We need 100,000 a year of the cloth strip that ties a finger's air bellows to the back of a training glove. The bellows pushes with up to 7 N along the finger, 11 mm above the strip. That push should bend the finger, not lengthen the glove.

Four plastic bands hold the bellows and are sewn to the strip's outer face. Each sole is 14 wide and 14.4 long, with four stitch holes on a 7 x 11 pattern. At rest the finger lies curved, with a radius of 69 at that face; the bands sit 18 mm apart along it, each turned 15 degrees from the last.

Measure from the first band. The strip is sewn to the glove's back there and over the next 18 mm. The fourth band, 54 mm on, sits over the butt seam with the next cloth, two stitches on each side.

Stretch is the enemy here: whatever the strip gives, the bellows loses as bending. I use neoprene faced with woven nylon, cut with the warp along the finger. It bends easily but should give less than 2 % at 10 N, which is to be tested.

The strip is 15 mm wide, half a millimetre beyond the soles on each side, so the stitches lie 4 mm in from its long edges. At the strip's start the first band's rear stitches are only 1.7 mm from the cut end, and the bellows pushes them that way. That band must therefore be sewn through the strip and the glove's back together. The strip is 2 mm thick.

It starts about 7.2 mm before the first band's centre, flush with the end of that sole, and ends under the middle of the fourth. That sole then bridges the butt seam and backs it up. Along the middle of the cloth this makes about 60 mm.

A plain rectangle nests without waste on the die, and it takes the finger's resting curve when it is sewn.

CAD program (CadQuery, mm):

```python
"""Root tape. It starts at y = 0 and curves toward +Y, outer face up.

The origin is on the bellows' axis, 11 above that face; the first band's centre is 6 degrees further along the arc.
"""

import cadquery as cq

ARC_R = 80
BEND = 15
TAPE_END = 3
LIFT = 11
CLOTH = 2
TAPE_W, CLOTH_TAIL = 15, 0.4  # a root tape starts so many pitches before its first band

width = TAPE_W
pitches = CLOTH_TAIL + TAPE_END

# The tape is faced with woven nylon, warp along the finger: it bends, but should give under 2 % at 10 N (to be tested)
strip = (
    cq.Workplane("XZ")
    .moveTo(0, -(LIFT + CLOTH / 2))
    .rect(width, CLOTH)
    .revolve(BEND * pitches, (0, -ARC_R, 0), (-1, -ARC_R, 0))
)

result = strip
```
